This edge runs down the slope of a firewood rack's roof, 730 mm long over its corners, and holds one side of a 6 mm clear panel that may shift 1.5 mm away from it and must still be gripped by 8 mm. It hangs on the outer faces of two posts by M5 screws 299.6 mm each side of its middle, and each post's top, 25 mm wide and level, rises 6 mm above its screw under the 12.5 degree slope; at both ends it meets another edge at a right angle, in a corner fitting with M5 screws 19 and 35 mm from the corner and 17 mm below the roof's top. It carries 113 N of snow along its whole length, or resists 112 N of lift at each post, outdoors, and the need is 40,000 a year.

A groove and a hanging flange along one straight piece make an F section, which extrudes in one go in 6063-T6 with 1.5 mm walls.

The groove is 6.5 mm high and 10.5 mm deep, so a panel that has shifted 1.5 mm still has 9 mm inside. The flange makes the whole section 25 mm high. The post screws sit 18.5 mm below the top, which puts the groove's underside 9 mm above them. The post's downhill edge reaches 8.6 mm, so it just clears.

Between the posts, 599 mm apart, snow bends the profile by about 7 N m, or some 32 MPa in simple bending.

Both ends are mitred at 45 degrees and cut 0.5 mm short, so that the corners close without forcing. Six 5.8 mm holes give the M5 screws some play. The bar is sawn, drilled in a jig and powder coated.

CAD program (FreeCAD, mm):

```python
"""Side profile."""

import FreeCAD as App
import Part
from FreeCAD import Vector
import math

DEPTH = 585
RISE = 130
ROOF_D = 730  # along the slope
PROFILE_H = 25
PROFILE_W = 12
WEB, GROOVE, TIP_R = 1.5, 6.5, 0.5
MITRE_GAP = 1
SCREW_HOLE = 5.8
SCREW_DROP = 18.5
CORNER_DROP = 17  # corner screws below the profile top, level with those of the edge it meets, where a socket passes between groove and lip
CORNER_HOLES = (19, 35)  # from the roof's corner
GROOVE_H = GROOVE + 2 * WEB
SIDES = (-1, 1)


def both_ways(places, middle=0):
    return sorted(middle + side * p for side in SIDES for p in places)


def edge_section(foot, floor):
    """An edge profile: the top flange and the back, its foot, then the groove's floor, given by its underside."""
    top = [(WEB, -WEB), (PROFILE_W, -WEB), (PROFILE_W, 0), (0, 0), (0, -PROFILE_H)]
    return top + foot + floor + [(y, z + WEB) for y, z in reversed(floor)]


def prism(points, direction):
    return Part.Face(Part.makePolygon(points + points[:1])).extrude(direction)


F_SECTION = edge_section([(WEB, -PROFILE_H)], [(WEB, -GROOVE_H), (PROFILE_W, -GROOVE_H)])
SIDE_PROFILE_L = ROOF_D - MITRE_GAP
POST_SCREWS = both_ways([math.hypot(DEPTH, RISE) / 2])
SIDE_PROFILE_HOLES = [(x, -CORNER_DROP) for x in both_ways([ROOF_D / 2 - h for h in CORNER_HOLES])] + [(x, -SCREW_DROP) for x in POST_SCREWS]

# plan of the mitred bar, wider than the profile on both sides
half = SIDE_PROFILE_L / 2
mitres = prism(
    [
        Vector(-half - PROFILE_W, -PROFILE_W, -2 * PROFILE_H),
        Vector(half + PROFILE_W, -PROFILE_W, -2 * PROFILE_H),
        Vector(half - 2 * PROFILE_W, 2 * PROFILE_W, -2 * PROFILE_H),
        Vector(-half + 2 * PROFILE_W, 2 * PROFILE_W, -2 * PROFILE_H),
    ],
    Vector(0, 0, 4 * PROFILE_H),
)

bar = prism([Vector(-ROOF_D / 2, y, z) for y, z in F_SECTION], Vector(ROOF_D, 0, 0))
long_edges = [e for e in bar.Edges if e.BoundBox.XLength > 1]
profile = bar.makeFillet(TIP_R, long_edges).common(mitres)

holes = [
    Part.makeCylinder(SCREW_HOLE / 2, WEB, Vector(x, 0, z), Vector(0, 1, 0))
    for x, z in SIDE_PROFILE_HOLES
]
result = profile.cut(Part.makeCompound(holes))
Part.show(result)
```
